Please design the link that puts two AAA cells in series at one end of their bay. No lead goes to it.

Take the origin midway between the cells' axes on the flat end wall, with y toward the bay's open side. The cells stand at x = ±6.3. One presses with its nub, the other through a 6 mm coil spring that is soldered to your part; the force is 4.8 N at each. The current reaches 1 A, and the loss should be negligible beside 3 V.

The part enters from the open side. At both outer sides, ABS ledges 0.4 mm above the wall overhang it from x = ±10.8 outward. The bay's front wall has two slots, 7.15 mm wide and centred on the cells; its outer face is at y = -5.5 beside each slot. The toy gets dropped, and the link must not work loose. We need 300,000 a year.

One stamped plate replaces two contacts and a wire. It is 0.3 mm stainless spring strip, nickel plated so that the spring can be soldered on.

The plate spans 23.2 mm, which puts 0.8 mm of each end under the side ledges. A band 4 mm deep joins the two halves. Its section is 4 × 0.3 = 1.2 mm², so over 12.6 mm the steel adds about 8 mΩ. At 1 A that costs 8 mV.

Two necks, 7.2 mm wide, press into the slots. Barbs 0.3 mm proud on each side hook behind the front wall at y = -5.8. With two necks the plate cannot turn when a cell is pushed in on one side only.

The necks end at y = -7.4 without tags, since nothing is wired here.

CAD program (CadQuery, mm):

```python
"""Bridge contact."""

import cadquery as cq


def mirrored(half):
    return [*half, *[(-x, y) for x, y in half[::-1]]]


CELL_X = 6.3
STRIP = 0.3  # of the contacts
CONTACT_W, CONTACT_NECK, CONTACT_BACK, CONTACT_FRONT = 10.6, 7.2, 4.1, -7.4
BARB, BARB_Y = 0.3, -5.8  # it hooks behind the bay's wall


def contact_outline(cells):
    """The blank of a contact for cells at these x."""
    neck = [
        (CONTACT_W / 2, 0.1),
        (CONTACT_NECK / 2, -3.9),
        (CONTACT_NECK / 2, BARB_Y),
        (CONTACT_NECK / 2 + BARB, BARB_Y),
        (CONTACT_NECK / 2 - 0.2, CONTACT_FRONT),
    ]
    return [
        (cells[0] - CONTACT_W / 2, CONTACT_BACK),
        (cells[-1] + CONTACT_W / 2, CONTACT_BACK),
        *[(at + x, y) for at in cells[::-1] for x, y in mirrored(neck)],
    ]


cells = (-CELL_X, CELL_X)

result = cq.Workplane("XY").polyline(contact_outline(cells)).close().extrude(STRIP)
```
